The boards of this quadcopter stick out past its left side plate, and a cover has to shield them. Datum: x forward from the craft's centre, y left, z up from the frame's underside.

The cover lies on the plate's outer face at y 12.5, under two M2 x 6 screws at (x, z) -4.0, 18.6 and -24.2, 11.0. These need the 2 mm plate and 2.5 mm of thread behind it. The boards reach y 18.6 and x -15 to 18; the upper one's top is at z 10.9. A nut 4.8 mm across its grommet stands at x -11.3, y 12.8, up to z 14.2, with a screw tip to 14.8.

Motor wires leave outward along the frame, up to z 5.4. A USB plug of 12.35 x 6.5 mm must enter from the left at x 5.5, z 12.5. The tilting camera head comes down to z 21.3 near x 0. Hands pinch the cover with 30 N. 150 a year.

The screws allow about 1.5 mm under their heads, so the cover starts as a 1.4 mm flange against the plate. From it a faceted wing runs outward over the boards, folds at a crease and drops to a hem at z 6.4, which leaves 1 mm over the motor wires.

The wing is drawn 1.7 mm thick from x -17 to 8, and thins to 0.9 mm at the rear and 1 mm at the front tip. Over the stack nut's pocket about 0.8 mm is left. The fold stiffens it against a pinch behind x -1; ahead of that the USB notch takes the folded side away. I want 30 N tried on a finished piece, at both places.

At the front the hem is cut away, 0.3 mm clear of the largest USB plug all round and open downward. With the crease at z 17 at x 2, this notch would leave under 0.5 mm of the wing at the crease near x 0, too thin for sintered PA12 where hands pinch. So the crease climbs to z 18.2 at x 2, which leaves 1 mm above the notch, or 0.9 mm square to the wing's face. A pocket clears the stack nut and its screw tip. The flange's top stays at or below 21.2, and lower where the head comes down.

It is sintered in PA12 on its flange, which keeps the seat flat and needs no tool for a shape with undercuts.

CAD program (build123d, mm):

```python
"""Left cover."""

from build123d import *

M2 = 2.0
M2_CLEAR = 2.2
NUT_H, LOCK_NUT_H = 1.6, 2.8
PLAY = 0.3
FRAME_T = 4.0
MOTOR_XY = 60.0  # 170 between opposite motors
STACK_X, STACK_PITCH = 1.5, 25.5  # 25.5 x 25.5 board pattern
BOARD = 33.0
BOARD_T = 1.0
GROMMET_D, GROMMET_THIN, GROMMET_THICK = 4.8, 0.5, 1.4
ESC_Z = FRAME_T + NUT_H + GROMMET_THIN
FC_Z = ESC_Z + BOARD_T + 2 * GROMMET_THICK
FC_FACE = FC_Z + BOARD_T
STACK_SCREW_L = 12.0
STACK_SUNK = 2.8
USB_AT = (4.0, 13.2)
USB = (8.94, 3.26)
USB_PLUG = (12.35, 6.5)
PLATE_Y, PLATE_T = 10.5, 2.0
PLATE_OUT = PLATE_Y + PLATE_T
MID_SCREW = (-4.0, 18.6)
REAR_SCREW = (-24.2, 11.0)
COVER = [(-21.8, 9, 15, 8.2, 15.9), (-17, 15, 17.8, 11.4, 19.6), (-11, 17.2, 19.6, 14, 22),
         (-2, 16.5, 20.6, 15.9, 23.8), (2, 19, 21, 18.2, 24.5), (8, 20.2, 20.8, 17.6, 24.5)]  # the crease climbs at x 2, to leave enough wing over the USB notch
COVER_T, COVER_FLANGE_T, COVER_HEM, COVER_TIP = 1.7, 1.4, 6.4, (20.0, 21.3, 1.0)  # the tip's x, z and thickness
COVER_FLANGE = [(-27.2, 8.2), (-21.8, 7), (-17.6, 11.5), (-14, 14.4), (-2, 14.4), (2, 16.8), (8, 17.8), (8, 20.6), (-1.5, 21), (-5.5, 21.2), (-27.2, 13.6)]
SIDES = (-1, 1)
STACK = [(STACK_X + a * STACK_PITCH / 2, b * STACK_PITCH / 2) for a in SIDES for b in SIDES]


def side_plane(y):
    """Sketch plane for (x, z) outlines; it extrudes toward -y."""
    return Plane.XZ.offset(-y)


def cross_plane(x, z=0):
    """Sketch plane for (y, z) outlines; it extrudes toward +x."""
    return Plane(origin=(x, 0, z), x_dir=(0, 1, 0), z_dir=(1, 0, 0))


def outline(points, mode=Mode.ADD):
    """A polygon through the points, whichever way round they run."""
    area = sum(a[0] * b[1] - b[0] * a[1] for a, b in zip(points, [*points[1:], points[0]]))
    return Polygon(*(points if area > 0 else points[::-1]), align=None, mode=mode)


def span(x0, x1, y0, y1, mode=Mode.ADD):
    return outline([(x0, y0), (x1, y0), (x1, y1), (x0, y1)], mode)


def side_cover():
    """The left gull wing over the edge of the boards."""
    root = PLATE_OUT + COVER_FLANGE_T / 2
    with BuildPart() as cover:
        for x, top, crease_y, crease_z, hem_y in COVER:
            wall = min(COVER_T, (crease_y - root) / 2)
            with BuildSketch(cross_plane(x)):
                outline([(root, top), (crease_y, crease_z), (hem_y, COVER_HEM), (hem_y - wall, COVER_HEM), (crease_y - wall, crease_z - wall), (root, top - wall - 0.3)])
        loft(ruled=True)
        with BuildSketch(cross_plane(x)):  # the shoulder runs out forward
            outline([(root, top), (crease_y, crease_z), (crease_y - wall, crease_z - wall), (root, top - wall - 0.3)])
        with BuildSketch(cross_plane(COVER_TIP[0])):
            span(root, root + COVER_TIP[2], COVER_TIP[1] - COVER_TIP[2], COVER_TIP[1])
        loft(ruled=True)
        with BuildSketch(side_plane(PLATE_OUT + COVER_FLANGE_T)):
            outline(COVER_FLANGE)
            with Locations(MID_SCREW, REAR_SCREW):
                Circle(M2_CLEAR / 2, mode=Mode.SUBTRACT)
        extrude(amount=COVER_FLANGE_T)
        for radius, top in ((GROMMET_D / 2, FC_FACE + GROMMET_THIN + LOCK_NUT_H), (M2 / 2, STACK_SUNK + STACK_SCREW_L)):  # room for the rear stack nut and its screw
            with BuildSketch(Plane.XY.offset(FRAME_T)):
                with Locations(STACK[1]):
                    Circle(radius + PLAY)
            extrude(amount=top + PLAY - FRAME_T, mode=Mode.SUBTRACT)
    return cover.part


with BuildPart() as cover:
    add(side_cover())
    with BuildSketch(side_plane(MOTOR_XY / 2)):  # notch for the USB-C plug
        with Locations((STACK_X + USB_AT[0], FC_FACE + USB[1] / 2)):
            RectangleRounded(USB_PLUG[0] + 2 * PLAY, USB_PLUG[1] + 2 * PLAY, 1.5)
            Rectangle(USB_PLUG[0] + 2 * PLAY, FC_Z, align=(Align.CENTER, Align.MAX))
    extrude(amount=MOTOR_XY / 2 - BOARD / 2, mode=Mode.SUBTRACT)

result = cover.part
```
